A platform's top floats on air and must touch nothing, yet it may not fall off when someone turns the platform over. Four of these parts, one near each corner, hang from the top and catch in the housing. Datum: underside of the top's steel plate, on the part's axis, z downwards, mm.
- Plate: 6 mm thick, M5 thread right through, glued cover above.
- Housing rim: 2 mm sheet at z 9 to 11 at rest. Its two inner edges pass 8 mm from the axis, on the outer sides.
- Housing floor: at z 32, with a 29 mm hole on the axis. The part goes in and out through it, with a hand tool.
- Normal movement of the top: 6 mm up, 3 mm sideways.
- Turned over, the 11.5 kg top may hang on two of the four: 56 N each.
- 1,200 a year.

It is a shoulder screw with a wide, flat head, turned from 11SMnPb30 bar, which cuts fast, and zinc plated.

The 8 mm shank stands 4 mm from the rim's edges, more than the 3 mm of sway. It is 19 mm long, so the head waits 8 mm below the rim and stays clear over the 6 mm rise.

The head is 28 mm across, the most that passes the 29 mm hole with some play. It laps 6 mm under the rim, and still 2 mm after a 4 mm shift away from it.

Loaded at the head's edge, 14 mm out, 56 N bends the stud's 3.8 mm undercut with 56 x 14 / 5.4 = 145 MPa, well below the steel's yield.

The M5 stud is 5.8 mm long, just short of the plate's upper face, and the shoulder seats on the plate. A 3 mm hexagon socket in the head, 3 mm deep, is broached over a deeper pilot hole and takes a key through the floor.

The model, in FreeCAD:

```python
"""Hold down screw. It goes in through the floor. Its head catches under the housing's rim when the platform is tilted or lifted by its top."""

import math

import FreeCAD as App
import Part
from FreeCAD import Vector

BASE_H = 25
BASE_T = 2
FOOT_H = 5
BASE_TOP = FOOT_H + BASE_H
SKIRT = 15
GAP = 2
COVER_T, DAMPING_T, PLATE_T = 1, 1, 6
HEIGHT = BASE_TOP + GAP + SKIRT
PLATE_Z = HEIGHT - COVER_T - DAMPING_T - PLATE_T
STROKE = 6
POST_KEY = 3
KEY_PLAY = 0.05
POST_KEY_L = 3
POST_PILOT_L = 4
HOLD_D = 8
HOLD_HEAD_D = 28
HOLD_HEAD_H = 3
HOLD_STUD = 5.8
HOLD_RISE = STROKE + 2
HOLD_L = PLATE_Z - BASE_TOP + BASE_T + HOLD_RISE
HOLD_DOWN = [(2, -HOLD_STUD), (2.5, 0.5 - HOLD_STUD), (2.5, -1.2), (1.9, -1.2), (1.9, 0), (HOLD_D / 2, 0), (HOLD_D / 2, HOLD_L),
             (HOLD_HEAD_D / 2, HOLD_L), (HOLD_HEAD_D / 2, HOLD_L + HOLD_HEAD_H)]  # M5


def half_section(outline):
    points = [(0, outline[0][1]), *outline, (0, outline[-1][1]), (0, outline[0][1])]
    return Part.Face(Part.makePolygon([Vector(x, 0, z) for x, z in points]))


def hexagon(across_flats):
    radius = across_flats / 2 / math.cos(math.radians(30))
    angles = [math.radians(60 * i) for i in range(6)]
    points = [Vector(radius * math.cos(a), radius * math.sin(a), 0) for a in angles]
    return Part.Face(Part.makePolygon(points + points[:1]))


top = HOLD_L + HOLD_HEAD_H
screw = half_section(HOLD_DOWN).revolve(Vector(0, 0, 0), Vector(0, 0, 1), 360)
pilot = Part.makeCylinder(POST_KEY / 2, POST_PILOT_L, Vector(0, 0, top - POST_PILOT_L))
key = hexagon(POST_KEY + KEY_PLAY).extrude(Vector(0, 0, POST_KEY_L))
key.translate(Vector(0, 0, top - POST_KEY_L))

result = screw.cut(pilot).cut(key).removeSplitter()
Part.show(result)
```
